Spray from a robot's right front wheel has to be kept off the body by a cover above the tyre. The datum is the wheel's axle with the suspension level. The tyre is 300 mm in diameter and 116 mm wide, with its middle 77.5 mm outside the body's vertical side wall. It rises 5.5 mm on bumps, and when steered it swings in through an opening in that wall. The opening's edge climbs from 126 mm above the axle, 30 mm ahead of it, to 160 mm above, 12 mm behind it, and runs level from there. The wall offers two M4 nuts: one 126.9 mm ahead and 138.4 mm up, the other 35.5 mm ahead and 148.6 mm up. A wing of the body slopes down and outward above the cover and goes on behind it; 91 mm out from the wall, its underside is 170 mm above the axle. Rain, grit and the odd knock from a shin are normal; 200 a year.

This is a bracket and a roof in one, so it is a single laser-cut sheet with one bend, in 1.9 mm S355 with white powder coat.

The line through the two nuts rises 6.4 degrees toward the rear, and the fender follows it. With the holes 12 mm below its top face, the underside passes about 12 mm from the tyre, and about 6 mm at full bump.

The roof is 198 mm long. It widens from 27 mm at the front to 89 mm at the rear, which reaches past the tyre's middle. The rear outer corner passes only 2.5 mm under the body's wing. A bend 1 degree too open would lift it by 1.6 mm, and the wing's own bend, 1 degree out, would bring the wing down about as much, so the fender's bend must come out between 89 and 90 degrees.

The roof's outer corners, front and rear, stand at shin height, where a sharp corner of 1.9 mm steel could cut. Both are rounded to a radius of 5 mm, which draws the rear one in by 2 mm.

The flange against the wall is 19 mm deep where the screws sit. Behind them the wall opens for the steered tyre, so the flange shrinks to 8 mm there and ends close to the opening's edge. At full depth it would hang about 10 mm into the opening.

CAD program (CadQuery, mm):

```python
"""Right fender.

The origin is at the front end, on the wall's face and level with the roof's top face: 162 mm ahead of the wheel's axle and 146.5 mm above it.
-x points out from the wall, and +y runs to the rear along the roof, which is drawn level here and rises 6.4 degrees when mounted.
"""

import cadquery as cq

FENDER_T = 1.9
BEND_R = 2
CLEAR = {3: 3.4, 4: 4.5, 5: 5.5, 6: 6.6, 8: 9}
FENDER_L = 198
FENDER_TIP = 27
FENDER_W = 91  # to the rear corner before rounding, which draws it in by 2
FENDER_CORNER = 5  # the outer corners stand at shin height
FENDER_FLANGE, FENDER_SCREWS, FENDER_DROP = (14, 146), (34, 126), 12


def make_left_fender():
    bottom = -FENDER_DROP - 7
    bend = BEND_R + FENDER_T

    # The bent sheet: roof and flange
    sheet = (
        cq.Workplane("XZ", origin=(0, FENDER_L, 0))
        .moveTo(FENDER_W, 0)
        .lineTo(bend, 0)
        .tangentArcPoint((0, -bend), relative=False)
        .lineTo(0, bottom)
        .lineTo(FENDER_T, bottom)
        .lineTo(FENDER_T, -bend)
        .tangentArcPoint((bend, -FENDER_T), relative=False)
        .lineTo(FENDER_W, -FENDER_T)
        .close()
        .extrude(FENDER_L)
    )

    roof = (
        cq.Workplane("XY")
        .polyline([(-1, 0), (FENDER_TIP, 0), (FENDER_W, FENDER_L), (-1, FENDER_L)])
        .close()
        .extrude(2 * FENDER_DROP, both=True)
        .edges("|Z and (not <X)")
        .fillet(FENDER_CORNER)
    )

    # The flange's ends, cut away at the front and the rear
    front = (
        cq.Workplane("YZ")
        .polyline([(0, -5), (FENDER_FLANGE[0], bottom), (0, bottom)])
        .close()
        .extrude(3, both=True)
    )
    rear = (
        cq.Workplane("YZ")
        .polyline([(FENDER_FLANGE[1], bottom), (FENDER_FLANGE[1] + 20, -8), (FENDER_L, -8), (FENDER_L, bottom)])
        .close()
        .extrude(3, both=True)
    )

    screws = (
        cq.Workplane("YZ")
        .pushPoints([(y, -FENDER_DROP) for y in FENDER_SCREWS])
        .circle(CLEAR[4] / 2)
        .extrude(3, both=True)
    )

    return sheet.intersect(roof).cut(front).cut(rear).cut(screws)


result = make_left_fender().mirror("YZ")
```
